Please design the seal between a motor's terminal box and its frame. Take the power connector's axis as datum, with "ahead" toward the motor's output.

The box's rim is 48 mm wide and 58 mm long with 4 mm corners, centred 5 mm ahead of the datum. Its wall is 2.5 mm. Four metal feet, 6 mm across, stand at the corners of a 34.9 mm square round the datum and hold the rim 0.8 mm off the flat frame.

Three 3 mm leads come up through a 25 mm hole in the frame, 4 mm behind the datum. An earth screw is 25 mm ahead, in a bare spot 9 mm across, and must stay clear. The joint has to keep out splashes (IP44) at up to 100 °C. We need 2,000 a year.

The feet fix the gap at 0.8 mm, so 1 mm sheet is squeezed by a fifth whatever the screws do. NBR sheet suits the warm, splashed place, and a steel-rule die cuts outline, window and holes in one stroke.

The outline follows the box's rim, 48 x 58 mm. Four 6.4 mm holes let the feet through to bare metal.

One window, 22 x 49 mm, serves both the leads and the earth screw. Its width leaves 3.25 mm of rubber beside each foot hole, about the same as on the outer side, so the gasket doesn't tear when it is handled. It overlaps the 25 mm lead hole by 1.5 mm on each side and still leaves ample width for three 3 mm leads. Its length just takes in the earth screw's 9 mm spot.

CAD program (build123d, mm):

```python
"""Box gasket."""

import math
from collections import namedtuple
from build123d import *

Shell = namedtuple("Shell", "flange hole_pitch hole thread nut barrel clamp length boot boot_length pin pin_rings screw")


def polar(r, angle, *z):
    return (r * math.cos(math.radians(angle)), r * math.sin(math.radians(angle)), *z)


def turned(point, angle):
    c, s = polar(1, angle)
    return (point[0] * c - point[1] * s, point[0] * s + point[1] * c, *point[2:])


def spaced(count, start=0):
    return [start + k * 360 / count for k in range(count)]


RUBBER = 1
POWER = Shell(44.5, 34.9, 3.7, 38.1, 44, 37, 41, 47, 22, 53, 3.6, ((0, 1), (20, 6)), 30)
BOX_W = 48
BOX_L = 58
BOX_SHIFT = 5
BOX_FOOT_D = 6
BOX_GASKET_WINDOW = 22
POWER_SCREWS = [turned((POWER.hole_pitch / 2,) * 2, a) for a in spaced(4)]

with BuildPart() as gasket:
    with BuildSketch():
        with Locations((0, -BOX_SHIFT)):
            RectangleRounded(BOX_W, BOX_L, 4)
            RectangleRounded(BOX_GASKET_WINDOW, BOX_L - 9, 4, mode=Mode.SUBTRACT)
        with Locations(*POWER_SCREWS):
            Circle(BOX_FOOT_D / 2 + 0.2, mode=Mode.SUBTRACT)
    extrude(amount=RUBBER)

result = gasket.part
```
